The pawl keeps a crimping handle from reversing until the stroke is complete. It turns on a 3.9 mm pin between handle plates 5.2 mm apart, 20.5 mm from the centre of a toothed sector. The sector is 5 mm thick, with tips at 16.1 mm, roots at 15.4 mm and an 8° pitch. Teeth pass in both directions and must be blocked if they reverse midway, with up to 2.6 kN on the pawl. A spring of 0.4 mm wire pulls with about 2 N toward a point 29.5 mm behind the pin, on the line from the sector's centre. The user must also be able to free the pawl with a finger, through a 5 mm wide slot in a grip whose inner face lies 10 mm from the pin. Yearly need: 50,000.

To block both ways the pawl needs a middle position in which it is too long to pass. Its nose reaches 5.6 mm from the pin, so there its end would lie 14.9 mm from the sector's centre, inside the 16.1 mm tips. Passing teeth tilt it to one side; when they reverse, they push it back toward the middle and it props on a corner. The nose is 3 mm wide, so 2.6 kN gives 2,600 / (3 × 4.9) = 177 MPa on average. The push runs from that corner to the pin, though, and passes the neck of the nose about 0.6 mm off its middle. Bending thus raises the edge to 177 × (1 + 6 × 0.6 / 3) = 389 MPa. Plain sintered iron would yield; a hardened low-alloy sintered steel, good for 600 MPa or more in compression, holds.

The spring hooks into a 2 mm eye in a tail 7.5 mm behind the pin, and so centres the pawl. A release lever, 3.6 mm wide, reaches about 14 mm from the pin and stands out of the slot.

Nose and hub are 4.9 mm thick and fill the fork without washers. Lever and tail are 3 mm, which clears the slot. That is one outline in two levels, which suits pressing and sintering; the steel is then hardened at the skin.

The model, in CadQuery:

```python
"""Pawl."""

from math import acos, atan2, cos, degrees, radians, sin, tan
import cadquery as cq


def polar(r, angle):
    return cq.Vector(r * cos(radians(angle)), r * sin(radians(angle)))


def heading(v):
    return degrees(atan2(v.y, v.x))


PLAY = 0.1
A = cq.Vector(0, 0)
SHOULDER_D = 3.9
PAWL_REACH = 5.6
PAWL_END = 3
NOSE_R = 0.6
PAWL_T, ARM_T, PAWL_HUB, PAWL_EYE, EYE_D, EYE_BOSS = 4.9, 3, 3.6, 7.5, 2, 2.5
LEVER_L = 12.5
LEVER_W = 3.6
LEVER_TURN = 58


def seen_from(frame, corners):
    return [(*(frame * cq.Location((x, y, 0))).toTuple()[0][:2], r) for x, y, r in corners]


def outline(corners):
    """A closed wire from corners (x, y, radius)."""
    points = [cq.Vector(x, y) for x, y, _ in corners]
    path = cq.Workplane("XY")
    for i, (_, _, r) in enumerate(corners):
        p = points[i]
        a = (points[i - 1] - p).normalized()
        b = (points[(i + 1) % len(points)] - p).normalized()
        half = a.getAngle(b) / 2
        start, end = p + a * (r / tan(half)), p + b * (r / tan(half))
        middle = p + (a + b).normalized() * (r / sin(half) - r)
        path = path.lineTo(start.x, start.y) if i else path.moveTo(start.x, start.y)
        path = path.threePointArc((middle.x, middle.y), (end.x, end.y))
    return path.close()


def boss(before, centre, r, after):
    """Corners of an anticlockwise outline that runs from before, round centre, to after."""
    a, b = cq.Vector(*before[:2]) - centre, cq.Vector(*after[:2]) - centre
    start, end = heading(a) + degrees(acos(r / a.Length)), heading(b) - degrees(acos(r / b.Length))
    quarter = (end - start) % 360 / 4
    corners = [centre + polar(r / cos(radians(quarter)), start + k * quarter) for k in (1, 3)]
    return [before, *[(p.x, p.y, r - 0.01) for p in corners], after]


def pawl_plan():
    """A square nose that props on one corner as the handles close and on the other as they open, a tail for the spring, and the release lever."""
    end, neck, w = PAWL_END / 2, 0.1 - PAWL_HUB, LEVER_W / 2
    tail = [(PAWL_EYE + EYE_BOSS, y, EYE_BOSS - 0.2) for y in (-EYE_BOSS, EYE_BOSS)]
    turn = cq.Location((0, 0, 0), (0, 0, 1), LEVER_TURN)
    *tip, root = seen_from(turn, [(LEVER_L + w, -w, w - 0.2), (LEVER_L + w, w, w - 0.2), (PAWL_HUB, w, 2)])
    return outline([(-PAWL_REACH, end, NOSE_R), (-PAWL_REACH, -end, NOSE_R), *boss((neck, -end, 0.6), A, PAWL_HUB, tail[0]), tail[1],
                    (5.4, EYE_BOSS, 0.7), *tip, *boss(root, A, PAWL_HUB, (neck, end, 0.6))])


def pawl_head():
    """Nose and hub, thicker than the lever and the tail."""
    disc = cq.Workplane("XY").center(-1.5, 0).circle(PAWL_REACH + 0.5).extrude(PAWL_T / 2, both=True)
    return pawl_plan().extrude(PAWL_T / 2, both=True).intersect(disc)


pawl = pawl_head().union(pawl_plan().extrude(ARM_T / 2, both=True))

top = cq.Workplane("XY", origin=(0, 0, PAWL_T / 2))
result = (
    pawl
    .copyWorkplane(top).pushPoints([(0, 0)]).hole(SHOULDER_D + PLAY)
    .copyWorkplane(top).pushPoints([(PAWL_EYE, 0)]).hole(EYE_D)
)
```
